A thigh wrap takes an upward pull at a six-sided cloth patch. Something inside the patch must keep it from crumpling. The datum is the patch's centre.

- The patch is 125 mm tall and 100 mm wide at mid-height, with flat ends 38 mm wide.
- A binding covers its outer 6 mm and must fold freely.
- A 25 mm webbing loop, two layers of 1 mm, comes out through the patch 12 mm above centre and pulls up with 103 N.
- Two 60 mm bands, each falling away at 27°, are sewn to the part's lower half, together with the webbing's ends.
- A seam 3 mm inside the part's edge joins it to the patch.
- It must bend round a thigh and take a sewing needle.
- Washed at 30 °C; 6,000 a year.

The part has to be stiff in its own plane, soft across it and sewable. A 1 mm polypropylene sheet is all three, and it does not mind water. Metal could not be sewn through, and foam would crumple with the cloth.

The outline is the patch's own, drawn in by 6 mm all round to clear the binding. That gives 113 mm in height, about 86 mm in width and ends about 31 mm wide, the largest sheet that fits, so the bands and the webbing's ends have backing under most of their stitches.

One slot, 27 × 5 mm, lets the doubled webbing through 12 mm above centre, with 1 mm to spare at each edge. Its corners are rounded at 1 mm so that no crack starts there. Outline and slot are cut in one stroke of a steel-rule die. The needle makes its own holes.

The model, in CadQuery:

```python
"""Patch stiffener."""

import cadquery as cq

WEB = 25
PATCH_W, PATCH_L, PATCH_TIP, PATCH_RIM = 100, 125, 38, 6
STIFFENER_T = 1
LOOP_SLOT_Y = 12
LOOP_SLOT = (WEB + 2, 5)


def both_sides(half):
    """A symmetric outline from its right half."""
    return [*half, *((-x, y) for x, y in reversed(half) if x)]


slot = (
    cq.Workplane("XY")
    .center(0, LOOP_SLOT_Y)
    .rect(*LOOP_SLOT)
    .extrude(-STIFFENER_T)
    .edges("|Z")
    .fillet(1)
)

result = (
    cq.Workplane("XY")
    .polyline(both_sides([(PATCH_TIP / 2, -PATCH_L / 2), (PATCH_W / 2, 0), (PATCH_TIP / 2, PATCH_L / 2)]))
    .close()
    .offset2D(-PATCH_RIM, "intersection")
    .extrude(-STIFFENER_T)
    .edges("|Z")
    .fillet(1)
    .cut(slot)
)
```
